This elastic body joins a fixed seat to a measuring seat 50 mm above it and turns the load between them into strain: 1 kN level, 2.5 kN upright and 50 N m about any axis, as six signals from four 5 by 3 mm gauges each. Both seats have a 70 mm centring, six M6 screws on a 60 mm circle at 15° and every 60° on, and a 5 mm dowel on it at 45°. Their partners are plywood and nylon, which press unevenly.

Heights count from the fixed seat. A housing fits with a 76 mm bore from 3 to 14 mm, held by two M2.5 screws, and narrows to 73.6 above. A 38 mm circuit board drops in from above onto three M2.5 screws on a 24 mm circle. A 49 mm cover with three 17 mm ears reaching 34 mm out, 2.6 mm high with its screws, lies below the measuring seat on an O-ring. Soft silicone closes the gap between housing and measuring seat at the top, so the inside breathes through a 2 mm hole on the axis, with a 10 mm membrane stuck over it from below; otherwise warmth and weather would give a false upright force. Five a year.

Six signals suggest six members that only push and pull. I turn two rings and a 4 mm wall from 7075-T6, drill both faces while the wall is whole, then mill the wall away to six struts 2.5 mm wide, leaning 38° to and fro.

At a radius of 29 mm, 50 N m of tilt puts 50 / (3 × 0.029 × cos 38°) = 730 N in the worst strut: 73 MPa and 0.1% strain, a good signal. The level force gives 540 N and the upright one 530, so no direction is much weaker. Slim struts also take little load from rings that warp on uneven seats. Window corners have 3 mm radii to ease the roots.

Each ring is 14 mm high, which leaves 1 mm beyond the M6 drill's point. The measuring ring is 72 mm across, 0.8 clear of the housing. Its face is three raised segments, 3 mm high, with 18 mm gaps for the cover's ears. An 8 mm floor in the fixed ring carries the circuit board.

The model, in CadQuery:

```python
"""Spring body."""

import math
import cadquery as cq

LEAD_IN = 0.5
SENSOR_H = 50
PILOT_D, PILOT_BORE, SEGMENT_H, GAP_W = 70, 50, 3, 18
BOLT_R, BOLT_D = 30, 6
BOLT_ANGLES = range(15, 360, 60)
BOLT_CORE, BOLT_THREAD_DEPTH, BOLT_CORE_DEPTH = 5, 10.5, 12.1
GAP_ANGLES, DOWEL_ANGLE = (105, 225, 345), 45  # on the measuring face; the fixed face is the same, turned over about its dowel
DOWEL_SEAT = 4.98
DOWEL_DEPTH = 7.5
DOWEL_CORE, DOWEL_CORE_DEPTH = 4.8, 8.5
DRILL_POINT = 140
RING_H, RING_BORE, LOWER_RING_D, UPPER_RING_D = 14, 40, 75.9, 72
RING_EDGE = 0.3  # chamfer on the fixed ring's upper edge, which clears the R0.4 in the corner of the sleeve's seat
FLOOR_Z = 11  # the fixed ring has a floor, which carries the bridge board
WALL_ID, WALL_OD = 54, 62
STRUT_W, STRUT_LEAN, STRUT_ANGLES = 2.5, 38, range(30, 360, 60)
WINDOW_H = SENSOR_H - 2 * RING_H
WINDOW_REACH, WINDOW_FLOOR, WINDOW_R = 19, 23, 3  # beside a strut; from the axis; corner radius
COVER_SEAL_BORE = 43
COVER_GROOVE_W = 2
COVER_GROOVE_DEPTH = 1.15
SMALL_D = 2.5
SMALL_CORE = 2.05
SMALL_THREAD_DEPTH, SMALL_CORE_DEPTH, EAR_SCREW_PITCH = 6, 7.5, 10
VENT_D = SMALL_CORE
SPACER_R = 12
SPACER_ANGLES = (0, 120, 240)
SLEEVE_D = 80
SLEEVE_SCREW_ANGLES, SLEEVE_SCREW_Z = (30, 150), 8.5  # two screws hold and clock it on the fixed ring


def polar(radius, angle, z=0):
    return cq.Vector(radius * math.cos(math.radians(angle)), radius * math.sin(math.radians(angle)), z)


BOLTS = [polar(BOLT_R, a) for a in BOLT_ANGLES]
SPACERS = [polar(SPACER_R, a) for a in SPACER_ANGLES]
EAR_SCREWS = [polar(BOLT_R, a) + polar(side * EAR_SCREW_PITCH / 2, a + 90) for a in GAP_ANGLES for side in (-1, 1)]
MEASURING_FACE = cq.Location((0, 0, SENSOR_H))
FIXED_FACE = cq.Location((0, 0, 0), (0, 0, 1), 2 * DOWEL_ANGLE) * cq.Location((0, 0, 0), (1, 0, 0), 180)
DOWEL = polar(BOLT_R, DOWEL_ANGLE)


def radial(radius, angle, z):
    """A place on a round side; z points outward."""
    return cq.Plane(origin=polar(radius, angle, z), xDir=polar(1, angle + 90), normal=polar(1, angle))


def turned(points):
    """A round piece from the (radius, z) corners of its half section."""
    return cq.Workplane("XZ").polyline(points).close().revolve(360, (0, 0, 0), (0, 1, 0))


def blind_hole(d, depth, core, core_depth):
    """A tapped or reamed hole with the drill's point beyond it, from z = 0 down."""
    tip = core_depth + core / 2 / math.tan(math.radians(DRILL_POINT / 2))
    return turned([(0, 0), (d / 2, 0), (d / 2, -depth), (core / 2, -depth), (core / 2, -core_depth), (0, -tip)]).val()


def lean(k):
    """The struts lean to and fro."""
    return STRUT_LEAN * (-1) ** k


def window_corners(slant):
    """The window on one side of a strut, seen from outside, about the strut's middle."""
    flank, shift = STRUT_W / 2 / math.cos(math.radians(slant)), WINDOW_H / 2 * math.tan(math.radians(slant))
    return [(flank - shift, -WINDOW_H / 2), (WINDOW_REACH, -WINDOW_H / 2), (WINDOW_REACH, WINDOW_H / 2), (flank + shift, WINDOW_H / 2)]


top, roof, c = SENSOR_H - SEGMENT_H, SENSOR_H - RING_H, LEAD_IN
bolt = blind_hole(BOLT_D, BOLT_THREAD_DEPTH, BOLT_CORE, BOLT_CORE_DEPTH)
dowel = blind_hole(DOWEL_SEAT, DOWEL_DEPTH, DOWEL_CORE, DOWEL_CORE_DEPTH)
small = blind_hole(SMALL_D, SMALL_THREAD_DEPTH, SMALL_CORE, SMALL_CORE_DEPTH)

body = turned([
    (PILOT_BORE / 2 + c, 0), (PILOT_D / 2 - c, 0), (PILOT_D / 2, c), (PILOT_D / 2, SEGMENT_H),
    (LOWER_RING_D / 2 - c, SEGMENT_H), (LOWER_RING_D / 2, SEGMENT_H + c), (LOWER_RING_D / 2, RING_H - RING_EDGE), (LOWER_RING_D / 2 - RING_EDGE, RING_H),
    (WALL_OD / 2, RING_H), (WALL_OD / 2, roof), (UPPER_RING_D / 2, roof), (UPPER_RING_D / 2, top - c), (UPPER_RING_D / 2 - c, top),
    (PILOT_D / 2, top), (PILOT_D / 2, SENSOR_H - c), (PILOT_D / 2 - c, SENSOR_H), (PILOT_BORE / 2 + c, SENSOR_H), (PILOT_BORE / 2, SENSOR_H - c), (PILOT_BORE / 2, top),
    (RING_BORE / 2 + c, top), (RING_BORE / 2, top - c), (RING_BORE / 2, roof), (WALL_ID / 2, roof), (WALL_ID / 2, RING_H), (RING_BORE / 2, RING_H),
    (RING_BORE / 2, FLOOR_Z), (0, FLOOR_Z), (0, SEGMENT_H), (PILOT_BORE / 2, SEGMENT_H), (PILOT_BORE / 2, c)])

for k, angle in enumerate(STRUT_ANGLES):  # a window on each side of each strut
    corners = window_corners(lean(k))
    window = cq.Sketch().polygon(corners + corners[:1]).vertices().fillet(WINDOW_R).reset()
    for turn in (0, 180):
        body = body.cut(
            cq.Workplane(radial(WINDOW_FLOOR, angle, SENSOR_H / 2))
            .placeSketch(window.moved(cq.Location((0, 0, 0), (0, 0, 1), turn)))
            .extrude(SLEEVE_D / 2 - WINDOW_FLOOR)
        )

gaps = (
    cq.Workplane("XY")
    .polarArray(BOLT_R, GAP_ANGLES[0], 360, len(GAP_ANGLES))
    .rect(PILOT_D - PILOT_BORE, GAP_W)
    .extrude(-SEGMENT_H)
)
for face in (MEASURING_FACE, FIXED_FACE):
    body = body.cut(cq.Workplane(obj=gaps.val().moved(face)))
    for p in BOLTS:
        body = body.cut(cq.Workplane(obj=bolt.moved(face * cq.Location(p))))
    body = body.cut(cq.Workplane(obj=dowel.moved(face * cq.Location(DOWEL))))

small_places = [cq.Location(cq.Vector(p.x, p.y, top)) for p in EAR_SCREWS]
small_places += [cq.Location(radial(LOWER_RING_D / 2, a, SLEEVE_SCREW_Z)) for a in SLEEVE_SCREW_ANGLES]
for place in small_places:
    body = body.cut(cq.Workplane(obj=small.moved(place)))

# groove of the cover's seal
body = body.cut(
    cq.Workplane("XY", origin=(0, 0, top))
    .circle(COVER_SEAL_BORE / 2 + COVER_GROOVE_W)
    .circle(COVER_SEAL_BORE / 2)
    .extrude(-COVER_GROOVE_DEPTH)
)

# threads for the bridge board
body = body.cut(cq.Workplane("XY").pushPoints(SPACERS).circle(SMALL_D / 2).extrude(FLOOR_Z))
body = body.cut(cq.Workplane("XY").circle(VENT_D / 2).extrude(FLOOR_Z))

result = body
```
